Near the outer end of a demolition robot's arm, the tool's hoses plug into quick couplings on both sides. One part is to hold the couplings and keep falling rubble off them. 300 a year.

Datum: x from the arm's middle, y along the arm, z up from its pin line. The arm is 116 mm wide here with its top edge at z = 47. A 3 mm tab on each side, outer faces at x = +61 and -61, reaches up to z = 47 between y = 673 and 728; the part is welded to both.

The couplings point forward from y = 658. On each side there is an M22 stub at (x, z) = (122, 3) with a body 38 mm in diameter, which with its hose's ferrule reaches to y = 878, and M14 stubs at (100, -26) and (80, -47), the first of these on the right side only. Lock nuts hold them from behind.

Expect lumps of 5 kg from 1 m, and hands changing hoses in gloves.

Holding and shielding can be one piece of sheet: a roof across the arm, and on each side a wall bent down from its rear edge as the couplings' bulkhead. I use 3 mm S355, laser-cut, with four bends. Whether it survives the 5 kg lump without pinching a coupling has to be tested.

The roof lies on the tabs at z = 47 and is 300 mm wide, so it reaches 9 mm past the outer couplings' bodies. Over the arm it runs 108 mm forward. On each side of the arm, from x = 69 to 150, it runs on to y = 880, 2 mm past the ferrules of the largest couplings; a roof with its front corners cut back to y = 752 there would cover only 94 of their 220 mm, and leave the front 126 mm open to rubble. From y = 690 on, its outer edges are turned up by 25 mm to stiffen these long ends. Turned up, they leave the couplings open to gloved hands from the side, and the roof lies 25 mm above the largest bodies. The lump has to be dropped on the front ends too. It has an opening of 84 x 62 mm over the arm.

The walls start at x = 69, 8 mm clear of the tabs, and their outer edges run down at x = 150 to z = -10, then slant in to 100 at the bottom, following the slanting row of couplings. Holes of 22.5 and 14.5 mm take the stubs with 0.5 mm to spare, and there is a further 12.5 mm hole in each wall. Both walls are drilled alike, so one of the 14.5 mm holes on the left has no stub. Corners that gloves meet are rounded.

The model, in CadQuery:

```python
"""Coupling guard."""

import cadquery as cq

T3 = 3.04
BEND_RADIUS = 6
WIDE = 116
ARM2_TOP = 47
BULKHEAD, COUPLING_GUARD_END, COUPLING_GUARD_HALF = 658, 880, 150
TOOL_COUPLING, PASTE_COUPLING, SPARE_COUPLING = (122, 3), (100, -26), (80, -47)
COUPLING_HOLES = {TOOL_COUPLING: 22, PASTE_COUPLING: 14, SPARE_COUPLING: 14}


def make_coupling_guard():
    w, y, z, inner = COUPLING_GUARD_HALF, BULKHEAD, ARM2_TOP, WIDE / 2 + T3 + 8
    outer_radius = BEND_RADIUS + T3
    lip_length = COUPLING_GUARD_END - 690

    # one half of the roof, with reliefs beside the bends
    top = (
        cq.Workplane("XY", origin=(0, 0, z))
        .polyline([
            (0, y),
            (inner - T3, y),
            (inner - T3, y + BEND_RADIUS),
            (w, y + BEND_RADIUS),
            (w, 690 - T3),
            (w - outer_radius, 690 - T3),
            (w - outer_radius, COUPLING_GUARD_END),
            (inner, COUPLING_GUARD_END),
            (inner, 766),
            (0, 766),
        ])
        .close()
        .extrude(T3)
        .edges("|Z")
        .edges(cq.selectors.BoxSelector((inner - 1, 765, z - 1), (inner + 1, COUPLING_GUARD_END + 1, z + T3 + 1)))
        .fillet(10)
    )

    # the lips stiffen the roof's long ends
    lip_bend = (
        cq.Workplane("YZ", origin=(w - outer_radius, 690, z))
        .rect(lip_length, T3, centered=False)
        .revolve(90, (0, outer_radius, 0), (-1, outer_radius, 0))
    )
    lip = (
        cq.Workplane("XY", origin=(w - T3, 690, z + outer_radius))
        .box(T3, lip_length, 25 - outer_radius, centered=False)
        .edges("|X and >Z")
        .fillet(10)
    )

    wall_bend = (
        cq.Workplane("XZ", origin=(inner, y + BEND_RADIUS, z))
        .rect(w - inner, T3, centered=False)
        .revolve(90, (0, -BEND_RADIUS, 0), (1, -BEND_RADIUS, 0))
    )
    wall = (
        cq.Workplane("XZ", origin=(0, y, 0))
        .polyline([(inner, z - BEND_RADIUS), (w, z - BEND_RADIUS), (w, -10), (100, -70), (inner, -70)])
        .close()
        .extrude(T3)
    )
    for x, height, radius in [(w, -10, 15), (100, -70, 10), (inner, -70, 4)]:
        corner = cq.selectors.NearestToPointSelector((x, y - T3 / 2, height))
        wall = wall.edges("|Y").edges(corner).fillet(radius)
    for (x, height), d in {**COUPLING_HOLES, (84, 18): 12}.items():
        wall = wall.cut(cq.Workplane("XZ", origin=(x, y, height)).circle(d / 2 + 0.25).extrude(T3))

    half = top.union(lip_bend).union(lip).union(wall_bend).union(wall)
    window = cq.Workplane("XY", origin=(0, 717, z)).rect(84, 62).extrude(T3).edges("|Z").fillet(6)
    return half.mirror("YZ", union=True).cut(window)


result = make_coupling_guard()
```
